Oil at 350 bar has to get from a swivel, in the middle of a grapple's neck, to a hose outside it. Each grapple has two such lines, so 80 pieces a year.

Measure from the swivel's port face, which is 70 mm from the turning axis:

- The port is G3/4, 17 mm deep, at the bottom of a 37 mm counterbore that is up to 10 mm deep. A 2.5 mm bonded washer seals it.
- The neck's wall lies from 162 to 172 mm. The line passes it through a grommet that grips 35 mm.
- The hose has a swivel nut on a G1/2 male adapter, which has a 27 mm hexagon of its own. The hose must be changeable from outside.
- Between swivel and neck a spanner can come in from above, until the neck is closed by the bracket.

Flow is 80 L/min in and up to 121 L/min back. The outer end sees wet and grit.

A rigid tube brings the hose joint outside, where a fitter can reach it. It is turned from thick S355 tube and zinc-plated.

The inner end is a G3/4 stud 16 mm long, which stays clear of the port's bottom. The body is 35 mm, to suit the grommet and enter the 37 mm counterbore. At 182 mm long, on its washer, it ends 184.5 mm from the port face, about 12 mm outside the neck. There it has a G1/2 socket.

That socket is the weakest ring: 35 × (17.5² + 10.5²) / (17.5² − 10.5²) = 74 MPa of hoop stress. The bore is 12 mm, which leaves nearly 6 mm of wall under the stud's thread. It costs some pressure, since 80 L/min runs at 11.8 m/s and the 121 L/min coming back at 17.8 m/s.

Two flats, 32 mm across and 30 mm long, lie 55 to 85 mm from the shoulder, in the open space between swivel and neck. Once the bracket is on, they are out of reach. The hose is then changed at its swivel nut, with a second spanner holding the adapter's hexagon. The adapter itself may only be unscrewed with the bracket off and a spanner on the flats, or the tube could come loose in the swivel instead.

CAD program (CadQuery, mm):

```python
"""Port tube. z = 0 is its shoulder, 2.5 mm outside the swivel's port face; z points outward, to the hose."""

from math import radians, tan
import cadquery as cq

DRILL_POINT = 118
PORT = 20.96
PORT_PITCH = 1.814
PORT_DRILL = 19.15
PORT_DEPTH = 17
BIG_PORT = 26.44  # G3/4, ISO 228
PORT_HOLE = 12
PORT_TUBE_D, PORT_TUBE_L, PORT_TUBE_FLATS, PORT_TUBE_FLATS_Z, PORT_TUBE_STUD, BIG_PORT_AF = 35, 182, 30, 70, 16, 32


def turned(points):
    """A round piece, from the (diameter, z) corners of half its section."""
    return cq.Workplane("XZ").polyline([(d / 2, z) for d, z in points]).close().revolve(360, (0, 0), (0, 1))


def tapped(d, depth, pitch, core, z):
    """A blind thread down from z; its core hole goes three pitches deeper, with the drill's point."""
    way = depth + 3 * pitch
    point = core / 2 / tan(radians(DRILL_POINT / 2))
    return turned([(0, z), (d, z), (d, z - depth), (core, z - depth), (core, z - way), (0, z - way - point)])


def threaded_end(d, pitch, length, z=0, way=-1):
    """Corners of a male thread from its chamfered tip to the shoulder at z, with a relief of two pitches."""
    root = d - 1.5 * pitch
    return [(root, z + way * length), (d, z + way * (length - 0.75 * pitch)), (d, z + way * 2 * pitch), (root, z + way * 2 * pitch), (root, z)]


tube = turned([(PORT_HOLE, -PORT_TUBE_STUD), *threaded_end(BIG_PORT, PORT_PITCH, PORT_TUBE_STUD), (PORT_TUBE_D, 0),
               (PORT_TUBE_D, PORT_TUBE_L), (PORT_HOLE, PORT_TUBE_L)])
tube = tube.cut(tapped(PORT, PORT_DEPTH, PORT_PITCH, PORT_DRILL, PORT_TUBE_L))

flat_x = (BIG_PORT_AF + PORT_TUBE_D) / 2
flats = (
    cq.Workplane("XY", origin=(0, 0, PORT_TUBE_FLATS_Z))
    .pushPoints([(flat_x, 0), (-flat_x, 0)])
    .rect(PORT_TUBE_D, PORT_TUBE_D)
    .extrude(PORT_TUBE_FLATS / 2, both=True)
)

result = tube.cut(flats)
```
